If a spraying drone tips over, its lift-out HDPE tank must not leave the three load sensors on which it rests, yet in normal flight nothing else may touch it. At each side (x outward, z up, mm) the tank's shoulder has its underside at z 595 and its flank at x 206, joined by a 14 mm radius; a 10 mm pin stands out from the rail's face at x 186 to a 20 mm head at x 202, centred on z 568.4. The pin is a shoulder screw, driven into the rail after the tank is set down and taken out before it is lifted. The piece wanted links tank to pin: free for a 2 mm rise and 4 mm of settling, then good for 760 N upward. The yearly need is 80,000.

To hold without touching, the ear surrounds the pin with a 16 mm eye. Its centre sits 1 mm above the pin's, which gives exactly 2 mm of rise and 4 mm of settling. The 20 mm head can't pass through the eye.

It is moulded in HDPE because it is hot-plate welded to an HDPE tank. The foot is 60 mm wide, lies under the shoulder and cups the 14 mm radius, so a pull runs up into the tank's side instead of peeling a flat joint.

The hanging plate is 4 mm thick, but the eye has a 9 mm deep boss. There 760 N on 10 x 9 mm gives 8.4 MPa, against a yield of about 25. The boss still clears the rail by about 4 mm and the pin's head by 3.

The gate is below the eye. The plastic then flows round and joins above it, where an upward pull puts little load.

CAD program (build123d, mm):

```python
"""Tank ear. Hangs beside the rail, round a keeper (the pin). Its foot cups the shoulder's blend, so that a pull goes up the tank's side.
The origin lies under the shoulder where its blend begins, at x 192, z 595 of the brief; x points outward, dipping by 1 degree, and z up."""

import math
from build123d import *

DRAFT = 1
CAST_DRAFT = 1.5
RAIL_SLOPE, RAIL_LEVEL = 11, 561
RAIL_X = 173
RAIL_W = 26
RAIL_PORT_Z = 23.5
TANK_PARTING = 50
TANK_TOP = 750
TANK_SHOULDER = 594
TANK_BLEND = 14
TANK_BELT = [((0, TANK_TOP), (0, 1)), ((207, 0), (1, 0)), ((207, 716), (0.87, 0.5)), ((0, TANK_SHOULDER), (0, -1))]  # (x, z) and normal
KEEPER_Y, KEEPER_LIFT = 85, 2  # the keepers stand midway between the front and rear sensors, and let the tank rise so far
KEEPER_D = 10
KEEPER_L = 16
EAR_HOLE, EAR_R, EAR_BOSS, EAR_WALL, EAR_W, EAR_FOOT, EAR_FACE = 16, 18, 9, 4, 60, 30, 7  # foot and face from where the shoulder's blend begins
ADD = Mode.ADD
CUT = Mode.SUBTRACT
X, Y, Z = Vector(1, 0, 0), Vector(0, 1, 0), Vector(0, 0, 1)


def tan(degrees):
    return math.tan(math.radians(degrees))


def point(frame, *p):
    return (frame * Pos(Vector(*p))).position


def way(frame, *v):
    return point(frame, *v) - frame.position


def axes(origin, z, x=None):
    z = Vector(z).normalized()
    return Plane(Vector(origin), x_dir=None if x is None else Vector(x) - z * z.dot(Vector(x)), z_dir=z).location


def side_on(y):
    """A sketch's x and y lie along x and z; it is padded toward -y."""
    return axes((0, y, 0), -Y, X)


def end_on(x):
    """A sketch's x and y lie along y and z; it is padded toward +x."""
    return axes((x, 0, 0), X, Y)


def both_sides(half):
    return half + [(-p[0], *p[1:]) for p in reversed(half)]


def outline(points, radius=0):
    """A polygon with round corners; a third number is that corner's own radius."""
    with BuildSketch() as sketch:
        Polygon(*[tuple(p)[:2] for p in points], align=None)
        for p in points:
            if r := (p[2] if len(p) > 2 else radius):
                fillet(sketch.vertices().sort_by_distance((p[0], p[1], 0))[0], r)
    return sketch.face()


def oblong(x0, x1, y0, y1, radius=0):
    return outline([(x0, y0), (x1, y0), (x1, y1), (x0, y1)], radius)


def prism(face, on, height, draft=0):
    """The sketch drawn from the plane "on" up or down, narrowing by the draft."""
    solid = Solid.extrude(face, Z * abs(height))
    if draft:
        solid = solid.draft([f for f in solid.faces() if abs(f.normal_at().Z) < 0.5], Plane.XY, draft)
    return on * (solid if height > 0 else solid.mirror(Plane.XY))


def pad(face, on, height, draft=DRAFT, mode=ADD, both=False):
    solid = prism(face, on, height, draft)
    add(solid + prism(face, on, -height, draft) if both else solid, mode=mode)


def rod(at, along, d, length, draft=0):
    plane = Plane(Vector(at), z_dir=Vector(along))
    return Solid.make_cone(d / 2, d / 2 - length * tan(draft), length, plane) if draft else Solid.make_cylinder(d / 2, length, plane)


def post(at, along, d, length, draft=0, mode=ADD):
    add(rod(at, along, d, length, draft), mode=mode)


def handed(v, side):
    v = Vector(v)
    return Vector(side * v.X, v.Y, v.Z)


def on_facet(facet, x=None, y=None, z=None):
    """The point of a facet with two given coordinates, and the facet's normal."""
    at, normal = Vector(facet[0]), Vector(facet[1]).normalized()
    free = X if x is None else Y if y is None else Z
    start = Vector(x or 0, y or 0, z or 0)
    return start + free * ((at - start).dot(normal) / free.dot(normal)), normal


BODY = Pos(0, 0, RAIL_LEVEL) * Rot(-RAIL_SLOPE, 0, 0)


def keeper_axes(side=1):
    """On the rail's outer face, level with its upper screw port; z outward."""
    at = on_facet((point(BODY, Z * RAIL_PORT_Z), way(BODY, Z)), x=RAIL_X + RAIL_W / 2, y=KEEPER_Y)[0]
    return axes(handed(at, side), X * side)


def ear_eye():
    """The middle of the right ear's hole. It lies above the keeper's, so that a full tank has room to settle."""
    return point(keeper_axes(), Z * KEEPER_L / 2) + Z * ((EAR_HOLE - KEEPER_D) / 2 - KEEPER_LIFT)


def ear_axes(side=1):
    """Under the tank's shoulder, where its blend begins: x outward, dipping by the draft of the weld face."""
    flank, under = belt(TANK_BELT)[2::4]
    edge, out = on_facet(flank, y=KEEPER_Y, z=TANK_SHOULDER)
    at, down = on_facet(under, x=edge.X - TANK_BLEND, y=KEEPER_Y)
    along = out.cross(down).normalized()
    return axes(handed(at + along * along.dot(ear_eye() - at), side), handed(-down, side), handed(out, side)) * Rot(0, DRAFT, 0)


def belt(sides, lean=1):
    """Facets that run fore and aft, drafted both ways from the tank's parting."""
    return [((x, TANK_PARTING, z), (nx, k * lean * tan(CAST_DRAFT), nz)) for (x, z), (nx, nz) in sides for k in (1, -1)]


holes = True

eye, face, half = point(ear_axes().inverse(), ear_eye()).Z, end_on(EAR_FACE), EAR_W / 2
shoulder = outline([(-2 * EAR_FOOT, 0), (TANK_BLEND, 0, TANK_BLEND), (TANK_BLEND, 2 * TANK_BLEND), (-2 * EAR_FOOT, 2 * TANK_BLEND)])
with BuildPart() as ear:
    pad(outline(both_sides([(half, EAR_WALL), (half, -EAR_WALL - 1), (EAR_R - 2, eye - EAR_R, EAR_R)])), face, -EAR_WALL)
    pad(oblong(-half, half, -EAR_WALL - 1, EAR_WALL), face, -EAR_FACE - EAR_FOOT)
    post((EAR_FACE, 0, eye), -X, EAR_HOLE + 2 * EAR_WALL, EAR_BOSS, DRAFT)
    pad(shoulder, Rot(0, -DRAFT, 0) * side_on(EAR_W), 2 * EAR_W, 0, CUT)
    if holes:
        post((EAR_FACE, 0, eye), -X, EAR_HOLE, EAR_BOSS, -0.5, CUT)

result = ear.part
```
